We need 50,000 a year of the 41 mm long section that encloses a servo motor's brake, holds its rear bearing and carries its encoder, sealed to IP67 within a 60 mm square. From the front face and the shaft's axis: a 54.99 mm spigot with a 55 x 1 mm O-ring enters 3 mm, and a 2.5 mm dowel 4.5 mm at 149° on a 63 mm circle; the brake is 50 mm across and ends at 27.6 mm, its three screw heads at 30.6 mm on a 44 mm circle from 0°; a 28 x 8 mm bearing starts at 28.5 mm, loaded with 90 N radially and by a 100 N wave spring 2.7 mm high behind it, then a 17 x 3 mm lip seal. M3 threads ahead lie on the 63 mm circle from 31°; behind come a cover of 55 mm bore with four M2.5 screws on the same 63 mm circle from 59°, and an encoder base with a 24 mm centring hole and three M2.5 screws on a 39 mm circle from 60°; M5 bolt heads pass at 45° on a 70 mm circle.

The bearing must run true to the front register, so I die-cast the housing in A380 and bore register, bearing seat and seal seat in one chucking.

The end wall is 3.5 mm thick. The bearing sits in a boss that stands forward from it to 28.5 mm, 0.9 mm clear of the brake, with about 3.2 mm of wall round the seat. Six ribs brace the boss, placed between the angles of the brake's screw heads. The seat is 28.01 mm, so the outer ring can slide against its spring.

At the rear, a 24 mm nose 2 mm high centres the encoder. Round it stands a 54.75 mm spigot whose groove holds the cover's O-ring. Small bosses inside the wall give the encoder's screws 5.5 mm of thread. The M3 heads sink into pockets 3.5 mm deep, below the cover's joint, and R5 hollows clear the M5 heads.

CAD program (CadQuery, mm):

```python
"""Brake housing."""

import math
import cadquery as cq

BODY = 60
MOUNT_CIRCLE = 70
MOUNT_ANGLE = 45
HOUSING_Z = 52
COVER_Z = 93
HOUSING_L = COVER_Z - HOUSING_Z
RELIEF_W, RELIEF_IN, RELIEF_DEPTH = 28, 1, 0.5  # along the brake housing's rear edge, on its +y side
NICK_AT, NICK_W, NICK_DEPTH = 13.75, 1.5, 1.2  # at the end of that relief
HOLLOW_R, EDGE_R = 5, 1.5  # corner hollows about the mounting holes, and their edges
SCREW_CIRCLE, SCREW_OFFSET = 63, 14
TIE_ANGLE, COVER_ANGLE = MOUNT_ANGLE - SCREW_OFFSET, MOUNT_ANGLE + SCREW_OFFSET
POCKET_W, POCKET_DEPTH = 6.8, 3.5  # for the heads of the body screws
M3_CLEAR = 3.4
M25_CORE = 2.05
STOCK, LEAD_IN = 0.5, 0.4  # machining stock on castings; chamfer at seats
LONG_DRAFT = 0.5
INNER_DRAFT = 2
REGISTER_D = 55
REGISTER_L = 3.6
SEAL_RECESS_D = 57.7
SEAL_RECESS_DEPTH = 0.8
DOWEL_L = 8
DOWEL_PLAY = 2.65
DOWEL_IN = 3.5
DOWEL_ROOM = DOWEL_L - DOWEL_IN + 1  # a dowel enters before the spigot does
RIB_T, ROOT_R = 2.5, 0.6
REAR_BEARING = (12, 28, 8)
REAR_BEARING_Z = 80.5
SEAT_PLAY = 0.01
WAVE_GAP = 2.7
LIP_SEAL = (10, 17, 3)  # bore, outside, width
LIP_SEAL_Z = REAR_BEARING_Z + REAR_BEARING[2] + WAVE_GAP
SPRING_ANGLE = 30
HOUSING_ROOM_D, END_WALL_Z, BEARING_BOSS_D, HOUSING_RIB_Z = 54, 89.5, 34.5, 85
COVER_SPIGOT_D, COVER_SPIGOT_BORE, COVER_SPIGOT_L = 54.75, 49.5, 3.5
COVER_GROOVE_D, COVER_GROOVE_AT, COVER_GROOVE_W = 53.5, 1, 1.4
NOSE_D, NOSE_H, NOSE_HOLE = 24, 2, 12
BOSS_D, BOSS_H = 7, 2
COVER_THREAD, COVER_DRILL = 8.5, 10.5
ENCODER_CIRCLE = 39
ENCODER_ANGLE = 60


def polar(radius, angle):
    return radius * math.cos(math.radians(angle)), radius * math.sin(math.radians(angle))


def spots(circle, count, angle):
    """Evenly spaced points on a pitch circle."""
    return [polar(circle / 2, angle + k * 360 / count) for k in range(count)]


def slope(angle):
    return math.tan(math.radians(angle))


TIES, COVER_SCREWS = spots(SCREW_CIRCLE, 4, TIE_ANGLE), spots(SCREW_CIRCLE, 4, COVER_ANGLE)
MOUNTS = spots(MOUNT_CIRCLE, 4, MOUNT_ANGLE)
DOWEL = COVER_SCREWS[1]
ENCODER_SCREWS = spots(ENCODER_CIRCLE, 3, ENCODER_ANGLE)


def plane_at(z):
    return cq.Workplane("XY", origin=(0, 0, z))


def turned(*points):
    """A round feature, from the (diameter, z) corners of its half section."""
    return cq.Workplane("XZ").polyline([(d / 2, z) for d, z in points]).close().revolve(360, (0, 0, 0), (0, 1, 0))


def circles(places, d, z):
    return plane_at(z).pushPoints(places).circle(d / 2)


def body_outline():
    """The square body with its corners hollowed for the mounting bolts."""
    reach = BODY / 3
    inner = MOUNTS[0][0] - HOLLOW_R
    pitch = 2 * inner + reach
    return (
        cq.Sketch()
        .rect(BODY, BODY)
        .rarray(pitch, pitch, 2, 2)
        .rect(reach, reach, mode="s")
        .reset()
        .vertices(cq.selectors.BoxSelector((-inner - 0.1, -inner - 0.1, -1), (inner + 0.1, inner + 0.1, 1)))
        .fillet(HOLLOW_R)
        .reset()
        .vertices(">X or <X or >Y or <Y")
        .fillet(EDGE_R)
        .reset()
    )


def ribs(inner, outer, count, angle, z):
    return plane_at(z).polarArray((inner + outer) / 4, angle, 360, count).rect((outer - inner) / 2, RIB_T)


def drilled(place, z, way, d, depth, thread=None, length=0):
    """A blind hole with its drill point, from z along way (1 or -1); its thread is plain, at the major diameter."""
    mouth = [(thread, 0), (thread, length), (d, length)] if thread else [(d, 0)]
    corners = [(0, 0), *mouth, (d, depth), (0, depth + d / 2 * slope(20))]
    return turned(*[(w, z + way * h) for w, h in corners]).translate((*place, 0))


def spigot_section(z, length, d):
    """Corners of a turned face at z with its chamfered spigot, from outside in."""
    return [(2 * BODY, z), (d, z), (d, z + length - LEAD_IN), (d - 2 * LEAD_IN, z + length)]


def register_section(bore):
    """Corners of a bore's mouth at z = 0 with the recess for its O-ring."""
    return [(SEAL_RECESS_D, 0), (SEAL_RECESS_D, SEAL_RECESS_DEPTH), (bore + 0.4, SEAL_RECESS_DEPTH), (bore, SEAL_RECESS_DEPTH + 0.35)]


def housing_casting():
    wall, boss, seal, back = END_WALL_Z - HOUSING_Z, REAR_BEARING_Z - HOUSING_Z, LIP_SEAL_Z - HOUSING_Z, HOUSING_L + STOCK
    room, seat, end = HOUSING_ROOM_D - 2 * slope(1.5) * wall, REAR_BEARING[1] - 2 * STOCK, back + COVER_SPIGOT_L
    spigot = turned((COVER_SPIGOT_D + 2.5 * STOCK, back), (COVER_SPIGOT_D + 2 * STOCK, end), (COVER_SPIGOT_BORE - STOCK, end), (COVER_SPIGOT_BORE - 2 * STOCK, back))
    hollow = turned(
        (0, -STOCK), (HOUSING_ROOM_D, -STOCK), (room, wall - 1.5), (room - 3, wall), (BEARING_BOSS_D + 2.6, wall), (BEARING_BOSS_D + 0.6, wall - 1),
        (BEARING_BOSS_D, boss), (seat, boss), (seat - 0.6, seal - STOCK), (LIP_SEAL[1] - 2 * STOCK, seal - STOCK), (LIP_SEAL[1] - 3 * STOCK, seal + LIP_SEAL[2] - STOCK),
        (NOSE_HOLE - 2 * STOCK, seal + LIP_SEAL[2] - STOCK), (NOSE_HOLE - 3 * STOCK, back + NOSE_H), (0, back + NOSE_H),
    )
    casting = (
        plane_at(-STOCK)
        .placeSketch(body_outline())
        .extrude(HOUSING_L + 2 * STOCK, taper=LONG_DRAFT)
        .union(spigot)
        .union(circles([(0, 0)], NOSE_D + 2.5 * STOCK, back).extrude(NOSE_H, taper=2 * INNER_DRAFT))
        .cut(hollow)
        .union(ribs(BEARING_BOSS_D - 2, HOUSING_ROOM_D, 6, SPRING_ANGLE, wall).extrude(HOUSING_RIB_Z - END_WALL_Z, taper=3))
        .union(circles(ENCODER_SCREWS, BOSS_D, wall + 0.5).extrude(-BOSS_H - 0.5, taper=5))
    )
    # the edges round the floor of the end wall
    casting = casting.edges().filter(lambda e: all(abs(e.positionAt(t).z - wall) < 0.001 for t in (0, 0.4, 1))).fillet(ROOT_R)

    # four pockets round the body screws, each open to the nearest side
    x, y = TIES[0]
    pocket = plane_at(back).center(x + POCKET_W / 2, y).slot2D(2 * POCKET_W, POCKET_W).extrude(-POCKET_DEPTH - STOCK, taper=INNER_DRAFT)
    for k in range(4):
        casting = casting.cut(pocket.rotate((0, 0, 0), (0, 0, 1), 90 * k))

    for x, width, depth in ((0, RELIEF_W, RELIEF_DEPTH), (NICK_AT, NICK_W, NICK_DEPTH)):
        outline = cq.Sketch().rect(width, 2 * RELIEF_IN).vertices().fillet(RELIEF_DEPTH).reset()
        relief = (
            cq.Workplane("XY", origin=(x, BODY / 2 - back * slope(LONG_DRAFT), back))
            .placeSketch(outline)
            .extrude(-depth - STOCK, taper=INNER_DRAFT)
        )
        casting = casting.cut(relief)
    return casting


boss, seal, seat = REAR_BEARING_Z - HOUSING_Z, LIP_SEAL_Z - HOUSING_Z, REAR_BEARING[1] + SEAT_PLAY
end, nose, groove = HOUSING_L + COVER_SPIGOT_L, HOUSING_L + NOSE_H, HOUSING_L + COVER_GROOVE_AT
housing = housing_casting()
# front face and register
housing = housing.cut(turned(
    (0, -1), (2 * BODY, -1), (2 * BODY, 0), *register_section(REGISTER_D), (REGISTER_D, REGISTER_L),
    (HOUSING_ROOM_D - 1, REGISTER_L + 1), (0, REGISTER_L + 1),
))
# seats of the rear bearing and the lip seal
housing = housing.cut(turned(
    (0, boss), (seat + 2 * LEAD_IN, boss), (seat, boss + LEAD_IN), (seat, seal), (LIP_SEAL[1] + 2 * LEAD_IN, seal),
    (LIP_SEAL[1], seal + LEAD_IN), (LIP_SEAL[1], seal + LIP_SEAL[2]), (NOSE_HOLE, seal + LIP_SEAL[2]), (NOSE_HOLE, end), (0, end),
))
# rear face, the cover's spigot, and the floor and pilot of the encoder
housing = housing.cut(turned(
    *spigot_section(HOUSING_L, COVER_SPIGOT_L, COVER_SPIGOT_D), (COVER_SPIGOT_BORE, end), (COVER_SPIGOT_BORE, HOUSING_L),
    *spigot_section(HOUSING_L, NOSE_H, NOSE_D)[1:], (0, nose), (0, end + 1), (2 * BODY, end + 1),
))
housing = (
    housing
    .cut(plane_at(groove).circle(BODY / 2).circle(COVER_GROOVE_D / 2).extrude(COVER_GROOVE_W))
    .cut(circles(TIES, M3_CLEAR, 0).extrude(HOUSING_L))
    .cut(circles(ENCODER_SCREWS, 2.5, HOUSING_L).extrude(END_WALL_Z - BOSS_H - COVER_Z))
)
for place in COVER_SCREWS:
    housing = housing.cut(drilled(place, HOUSING_L, -1, M25_CORE, COVER_DRILL, 2.5, COVER_THREAD))
housing = housing.cut(drilled(DOWEL, 0, 1, DOWEL_PLAY, DOWEL_ROOM))

result = housing
```
